Between the circuit board and the aluminium cap of a small motor lies one thin part. It keeps the cap off live tracks and centres it. Origin on the axis, at the cap's front face; all sizes in mm.

- Board and cap are Ø16.5, clamped by M1.6 screws at y ±6.4.
- Chips on the board stand 0.4 high, over x ±1.3 to ±4.2 and y ±3.3. Fine wires run from them to pads at x ±5.1, y ±1.6. Nothing may touch either.
- The cap has a Ø9.4 cavity, 2 deep.
- A Ø8.6 vane turns in that cavity, starting 0.1 deep. Its blades stay within 47° of the x axis.
- The board has two Ø1.3 holes, 6.8 from the axis, at 135° and 315°.
- 5,000 a year.

Insulation and several small locating features in one thin part point to a moulding. PBT-GF30 insulates, and hardly swells in damp air, so the clamped stack keeps its height.

The disc is 0.8 mm thick, twice the chips' height. Its opening is a Ø12 circle cut off at 7.4 mm wide: that clears the chips by 0.4 mm at each end and the wire pads too, yet leaves 1.8 mm of plastic between it and the Ø1.8 screw holes.

Two pilots, 3 mm wide, reach 0.8 mm into the cap's cavity on a Ø9.25 circle. They stand on the y axis, from y = 3.7 outward, where the blades never come: their tips reach only 4.3 × sin 47° = 3.1 mm. On the other face, two Ø1.15 pegs, 0.7 mm long, drop loosely into the board's holes.

CAD program (CadQuery, mm):

```python
"""Spacer. Origin: the middle of the face on the cap. It keeps the cap off the tracks, the chips and their bond wires."""

import math
import cadquery as cq

BODY_D = 16.5  # motor shell, board, spacer and cap
MOULD_PLAY = 0.15
EDGE = 0.15
SLOT_ANGLE = 45
CAP_SCREW_Y = 6.4
CAP_SCREW_HOLE = 1.8
PEG_HOLE, PEG_L, PEG_R = 1.3, 0.7, 6.8  # the loose pegs place the spacer on the board
PEG_D = PEG_HOLE - MOULD_PLAY
SPACER_T = 0.8
SPACER_OPENING_D, SPACER_OPENING_W = 12, 7.4
PILOT_L, PILOT_H = 3, 0.8  # centres the cap
CAVITY_D = 9.4
CAP_SCREWS = [(0, CAP_SCREW_Y), (0, -CAP_SCREW_Y)]


def polar(radius, angle):
    return radius * math.cos(math.radians(angle)), radius * math.sin(math.radians(angle))


SPACER_PEGS = [polar(side * PEG_R, -SLOT_ANGLE) for side in (1, -1)]

pilot = (
    cq.Workplane("XY")
    .circle((CAVITY_D - MOULD_PLAY) / 2)
    .extrude(-PILOT_H)
    .intersect(cq.Workplane("XY").rect(PILOT_L, BODY_D).extrude(-PILOT_H))
)
opening = (
    cq.Workplane("XY")
    .circle(SPACER_OPENING_D / 2)
    .extrude(BODY_D, both=True)
    .intersect(cq.Workplane("XY").box(BODY_D, SPACER_OPENING_W, 2 * BODY_D))
)

spacer = (
    cq.Workplane("XY")
    .circle(BODY_D / 2)
    .extrude(SPACER_T)
    .union(pilot)
    .cut(opening)
    .faces(">Z")
    .workplane(origin=(0, 0, 0))
    .pushPoints(CAP_SCREWS)
    .hole(CAP_SCREW_HOLE)
    .pushPoints(SPACER_PEGS)
    .circle(PEG_D / 2)
    .extrude(PEG_L)
)
spacer = spacer.faces(">Z").edges().chamfer(EDGE)

result = spacer
```
